- Outer insulator for a 400 V, 722 A copper stem on top of a transformer's earthed steel cover.
- Datum: the cover's top face. The hole is 56 mm; the stem, 24 mm thick, runs through its middle.
- Below the cover, an inner insulator with a 56 mm socket surrounds the hole; the socket's floor is 23 mm down. Between it and the cover lies a pressboard pad, 2 mm thick, with a 53 mm bore.
- On the cover lie a hard ring, 54 to 64 mm across and 4 mm thick, and round it a gasket out to 80 mm, squeezed to the same height.
- At the top, 60 mm up, sit a stem seal 38 mm across and a hard ring of 44 to 52 mm, under a cap.
- The stem's nut clamps the whole stack with about 8 kN.
- Neighbouring stems are 138 mm away.
- Rain, sun, −25 to 40 °C; oil inside.
- 1,500 a year, three per transformer.

At 400 V the clamping and sealing shape this insulator more than the voltage does. Porcelain suits it: strong in compression, and unharmed by oil, sun and rain. It is turned from a dried blank, glazed and fired. Then the foot's underside and the top are ground, since fired faces aren't flat enough to seal.

The 8 kN enters through the upper ring and leaves through the lower one. They lie nearly in line, so the body is mostly compressed: at most 8,000 / 443 mm² = 18 MPa, under the upper ring. The 84 mm foot covers the whole gasket.

A 51 mm spigot reaches 20 mm down through the cover into the inner insulator, 3 mm short of its floor, so that it can't carry the clamping force. It has 2.5 mm of play all round in the hole, because firing varies its size by about 3%. The bore is 26 mm.

The pad under the cover, not the hole, sets the spigot's thickness: a 52 mm spigot fired 3% over size would measure 53.6 mm, and wouldn't enter the pad's 53 mm. A 51 mm one measures at most 52.5 mm, and passes the pad with 0.5 mm to spare and the hard ring's 54 mm with 1.5 mm.

One 86 mm shed overhangs the body by 14 mm and keeps a band beneath it drier. It leaves 52 mm to the next shed.

The model, in FreeCAD:

```python
"""LV porcelain."""

import math

import FreeCAD as App
import Part
from FreeCAD import Vector

SEAL_GAP = 4
SPIGOT_PLAY = 2.5  # all round a bushing in its hole: fired porcelain strays 3 %, and must still pass the pad's 53 bore
SPIGOT_Z = -20
LV = dict(stem=24, pitch=2, hole=56, r=43, neck=27, high=60, cap=23, nut=12, washer=4, top=160, foot=-83, seal=38, stop=64, collar=44)  # tank hole 1/1250
LV_FOOT_H = 14
LV_SHED_DROP = 18
LV_SHED_EDGE = 5
LV_NECK_H = 3


def outline(points):
    """A closed outline; a third number rounds that corner."""
    corners = [Vector(p[0], 0, p[1]) for p in points]
    edges = []
    first = last = None
    for i, corner in enumerate(corners):
        start = end = corner
        arc = None
        if len(points[i]) == 3:
            radius = points[i][2]
            back = (corners[i - 1] - corner).normalize()
            ahead = (corners[(i + 1) % len(corners)] - corner).normalize()
            half = back.getAngle(ahead) / 2
            start = corner + back * (radius / math.tan(half))
            end = corner + ahead * (radius / math.tan(half))
            middle = corner + (back + ahead).normalize() * (radius / math.sin(half) - radius)
            arc = Part.Arc(start, middle, end).toShape()
        if last is None:
            first = start
        else:
            edges.append(Part.LineSegment(last, start).toShape())
        if arc:
            edges.append(arc)
        last = end
    edges.append(Part.LineSegment(last, first).toShape())
    return Part.Face(Part.Wire(edges))


def turned(points):
    """A body of revolution about z from its half section (r, z)."""
    return outline(points).revolve(Vector(0, 0, 0), Vector(0, 0, 1), 360)


size = LV

r, neck, high, bore, spigot = size["r"], size["neck"], size["high"], size["stem"] / 2 + 1, size["hole"] / 2 - SPIGOT_PLAY
shed = high - LV_SHED_DROP

result = turned([(bore, SPIGOT_Z), (spigot, SPIGOT_Z, 2), (spigot, SEAL_GAP), (r - 1, SEAL_GAP, 2), (r - 1, LV_FOOT_H, 5), (neck + 2, shed, 2), (r, shed, 2),
                 (r, shed + LV_SHED_EDGE, 3), (neck - 1, high - LV_NECK_H, 2), (neck - 1, high, 1), (bore, high)])
Part.show(result)
```
